Two small lifting doors in a food kiosk each hang on a 1 mm stainless wire rope, which must turn from upright to level on its way to a drum. The turning wheel runs on a shoulder screw, 5 mm in diameter and 12 mm long, with a head 9 mm across and 3.5 mm high. The rope must run 12 mm from the face that the screw is fixed to, and a wall stands 20.5 mm from that face. The rope moves at 100 mm/s for a few seconds per sale. It pulls with 22 N in normal lifting and 55 N if the motor stalls. No grease is allowed. 600 a year.

No grease and short, slow runs suit acetal turning directly on the steel screw, so there is no separate bearing. It is turned from rod.

The groove's root is 22 mm across, 22 times the rope, which keeps the wires' bending mild. The groove is 3 mm wide and 2 mm deep, centred 12 mm from the mounting face. That is where the screw's head begins, so the rim is hollowed to 10 mm and the head sits flush inside it. The whole wheel ends 15.5 mm out, clear of the wall.

The bore is 5.1 mm and 11.6 mm long, with 0.4 mm of end play. A stall loads it with 55 × √2 = 78 N, or 1.3 MPa on average. The rope pulls over the bore's outer end, though, so the pressure there rises to about 5.5 MPa. Normal lifting gives 2.2 MPa.

The part in OpenSCAD (millimetres):

```openscad
// Rope sheave.

$fn = 96;

AXLE_L = 12;
SHEAVE_D = 22;
SHEAVE_BORE = 5;

r = SHEAVE_D / 2;
bore = SHEAVE_BORE / 2 + 0.05;

// Revolves a half section of (radius, z) points about Z.
module turned(profile) {
    rotate_extrude()
        polygon(profile);
}

turned([
    [bore, 0.2],
    [5, 0.2],
    [5, 8],
    [r + 2, 8],
    [r + 2, 10.5],
    [r, 10.5],
    [r, 13.5],
    [r + 2, 13.5],
    [r + 2, 15.5],
    [5, 15.5],
    [5, AXLE_L - 0.2],
    [bore, AXLE_L - 0.2]
]);
```
